- Gives a gas column a rim to which its lid can be bolted, and from which the lid can be lifted to reach the spray nozzle and mist pad.
- Datum: the column's top edge and axis.
- Column: Ø540, wall 5. Its edge and the rim's face must lie level under one gasket.
- Gasket: soft rubber, 3 thick, Ø660 outside and Ø530 inside.
- Lid: Ø660, 25 thick, with eight holes of 18 on a circle of 605, the first at 22.5° from the vent's direction. Its bolts are M16 × 50, put in from above.
- Load: wet hydrogen at up to 0.1 bar under the lid.
- 20 a year, for use in a hall at up to 45 °C.

The lid's bolts come from above, and a fitter on a ladder should not have to hold nuts underneath. The flange therefore carries the threads itself: eight M16 holes on the lid's circle of 605.

That settles the thickness. Of each bolt's 50, the lid takes 25 and the gasket 3, which leaves 22 for the thread. A plate 25 thick takes all of it, and the bolt's end stays inside.

The gas asks little: 0.01 MPa on a circle of 605 is 2.9 kN, or 0.36 kN a bolt.

The ring is cut from stainless 304 plate, like the wet column to which it is welded, then drilled and tapped. Its bore of 540.2 slips over the column with 0.2 to spare, so the two top edges can be set level before welding. The outside, Ø660, matches gasket and lid. Between the column and the threads there are 24 of metal, which keeps the weld away from them.

CAD program (build123d, mm):

```python
"""Column flange. z = 0 is its underside, 25 below the column's top edge; x points toward the vent."""

from math import cos, radians, sin
from build123d import *

Z = Vector(0, 0, 1)
WELD_GAP = 0.2  # a hole is so much wider than the pipe that is welded into it
COLUMN_D = 540
COLUMN_FLANGE_D = 660
COLUMN_FLANGE_T = 25
LID_CIRCLE, LID_BOLTS = 605, 8
ON_BASE = (Align.CENTER, Align.CENTER, Align.MIN)


def at(origin, z=Z, x=None):
    """The place of a piece whose own z and x axes point along z and x."""
    return Plane(origin=origin, x_dir=x, z_dir=z).location


def polar(radius, angle, z=0):
    return Vector(radius * cos(radians(angle)), radius * sin(radians(angle)), z)


def bolt_circle(circle, count, d, start=45):
    return [(*tuple(polar(circle / 2, start + 360 * k / count))[:2], d) for k in range(count)]


def boss(start, way, length, d, mode=Mode.ADD):
    with Locations(at(start, way)):
        Cylinder(d / 2, length, align=ON_BASE, mode=mode)


def bore(start, way, length, d):
    boss(start, way, length, d, Mode.SUBTRACT)


def drill(holes, z, depth):
    """Upright holes (x, y, d) from z upward."""
    for x, y, d in holes:
        bore((x, y, z), Z, depth, d)


d = COLUMN_FLANGE_D
thickness = COLUMN_FLANGE_T
holes = [(0, 0, COLUMN_D + WELD_GAP), *bolt_circle(LID_CIRCLE, LID_BOLTS, 16, 22.5)]

with BuildPart() as part:
    Cylinder(d / 2, thickness, align=ON_BASE)
    drill(holes, 0, thickness)

result = part.part
```
